A safety laser scanner hangs head down under the floor plate of a driverless cleaner. Its scan plane must stay level, so the hangers must not let it move by more than 1 mm in a 5 g knock. Two equal hangers, one turned by 180°, share the job: 300 a year.

Datum: the middle of the scanner's upward-facing base, z up, x sideways. The scanner weighs 0.8 kg, is 80 mm square and has M4 threads at x ±22, y ±12. The floor's underside is at z 164. It has M5 threads at x ±64 and ±86, y 0, reached from below only.

A bumper beam in front and the turning drive motor behind leave 40 mm either way in y. From z 99 up, the nose skirt leaves only 28 mm in front. Spray from the wheel reaches it.

The threads in the floor lie outside the scanner, and those in its base lie inside, so each hanger is a Z: a foot on the scanner, an upright web at x 45, and a flange that runs outward under the floor. All screws can then be reached, the M5 ones from below beside the scanner.

It is laser-cut and folded from 3 mm S235 and powder coated. One shape serves both sides. At 44 mm wide it spans both M4 rows and keeps 18 mm from the limits at the beam and the motor, and 6 mm from the nose skirt.

With the scanner tying the feet together, two webs of 44 × 3 mm and 164 mm height resist sideways with about 113 N/mm. A 5 g knock is 39 N on the scanner, and the hangers' own mass, 0.25 kg each, adds about 12 N at the feet, so the scanner moves 0.45 mm, and stays under 1 mm even if feet and flanges give as much again. Fore and aft, the single row of M5 screws is the softer direction and is to be tested.

CAD program (build123d, mm):

```python
"""Scanner bracket."""

import math
from functools import cache
from build123d import *

FLOOR_Z = 393
FLOOR_T = 3
UNDER_Z = FLOOR_Z - FLOOR_T
SCANNER_Y, SCAN_Z, SCANNER, SCANNER_HEAD, SCANNER_BOLTS = 1588, 150, (80, 58), 36, (44, 24)
SCANNER_Z, SCANNER_HANGER_X, SCANNER_HANGER_W, SCANNER_HANGER_T = SCAN_Z + SCANNER_HEAD / 2 + SCANNER[1], (10, 45, 98), 44, 3
SCANNER_FOOT = [(side * x, SCANNER_Y) for side in (1, -1) for x in (64, 86)]
Z = Vector(0, 0, 1)
CUT = Mode.SUBTRACT
SIDES = (1, -1)


def grid(dx, dy):
    return [(u * dx / 2, v * dy / 2) for u in SIDES for v in SIDES]


def posts(d, z0, z1, points=((0, 0),), mode=Mode.ADD):
    add([Solid.make_cylinder(d / 2, abs(z1 - z0), Plane((x, y, min(z0, z1)))) for x, y in points], mode=mode)


def shape(*corners):
    """A face with these corners; a third number rounds the corner."""
    face = Face(Wire.make_polygon([c[:2] for c in corners]))
    for x, y, r in (c for c in corners if len(c) > 2):
        face = face.fillet_2d(r, [face.vertices().sort_by_distance((x, y, 0))[0]])
    return face if face.normal_at().Z > 0 else -face


def folded(points, thickness, radius):
    """The section of a bent sheet whose middle follows points."""
    p = [Vector(*q) for q in points]
    ways = [(b - a).normalized() for a, b in zip(p, p[1:])]
    lefts = [Z.cross(w) * thickness / 2 for w in ways]
    edges = []
    for side in SIDES:
        bends = [(*tuple(q + (a + b) * side / (1 + math.cos(math.radians(a.get_angle(b)))))[:2], radius + thickness * (a.cross(b).Z * side < 0)) for q, a, b in zip(p[1:], lefts, lefts[1:])]
        edges += [tuple(p[0] + lefts[0] * side)[:2], *bends, tuple(p[-1] + lefts[-1] * side)[:2]][::side]
    return shape(*edges)


@cache
def make_scanner_bracket():
    """One of the two Z hangers under the floor, from the middle of the scanner's base."""
    (inner, web, outer), t, top = SCANNER_HANGER_X, SCANNER_HANGER_T, UNDER_Z - SCANNER_Z
    with BuildPart() as piece:
        extrude(Plane.XZ * folded([(inner, t / 2), (web, t / 2), (web, top - t / 2), (outer, top - t / 2)], t, t), SCANNER_HANGER_W / 2, both=True)
        posts(4.5, 0, t, [(x, y) for x, y in grid(*SCANNER_BOLTS) if x > 0], CUT)
        posts(5.5, top - t, top, [(x, 0) for x, _ in SCANNER_FOOT if x > 0], CUT)
    return piece.part


result = make_scanner_bracket()
```
